Hot slag and small cut-outs drop from two funnels under a laser cutting table into a long drawer. You are designing the drawer's floor and rear end.

Heights are from the workshop floor, lengths from the machine's centreline. The funnel outlets are 298 mm along the drawer and 354 mm across it, centred at −421 and +421, with their lower edge at 342. Two flat side plates, 520 mm apart inside, run from −620 to 1,187 and from 216 to 334 high; they carry the rear wheels. The front plate stands at 1,187 and carries the front pair on its legs, and a cross wall at 610 keeps slag off it. The bed's frame lies below, up to 204.

The drawer holds 100 kg, some of it still glowing, and is scraped out with a shovel. All of its plates are welded together. 450 drawers are made a year.

Glowing slag and a shovel suit a smooth floor without a seam where the load lands. Floor and rear end are therefore one sheet with a single fold: 1,807 mm of floor, then 118 mm up to the height of the side plates. The fold is only 520 mm long, easy for a small brake.

The sheet is 3 mm DC01. Spread over the space behind the cross wall, 100 kg presses with about 1.5 kPa. Across the 520 mm between the side plates that gives some 35 MPa and 3 mm of sag, against 12 mm of room above the bed's frame.

The floor continues past the cross wall to the front plate, so it ties the front to the sides along their whole length. No holes are needed, as the neighbours are welded to its edges. It is laser cut and left bare, since slag would burn off any coating.

The model, in CadQuery:

```python
"""Drawer pan."""

import cadquery as cq

LEDGE = (60, 30, 4)
LEDGE_X = 1155
PANEL_X = LEDGE_X + LEDGE[0] / 2
SHEET = 2
BRACKET = 3
DRAWER_XS = (-620, PANEL_X + SHEET)
DRAWER_W = 520
DRAWER_ZS = (216, 334)

(back, front), (floor, top) = DRAWER_XS, DRAWER_ZS
inner_back, inner_floor = back + BRACKET, floor + BRACKET

result = (
    cq.Workplane("XZ")
    .polyline(
        [
            (front, floor),
            (back, floor),
            (back, top),
            (inner_back, top),
            (inner_back, inner_floor),
            (front, inner_floor),
        ]
    )
    .close()
    .extrude(DRAWER_W / 2, both=True)
    .edges(cq.selectors.NearestToPointSelector((inner_back, 0, inner_floor)))
    .fillet(BRACKET)
    .edges(cq.selectors.NearestToPointSelector((back, 0, floor)))
    .fillet(2 * BRACKET)
)
```
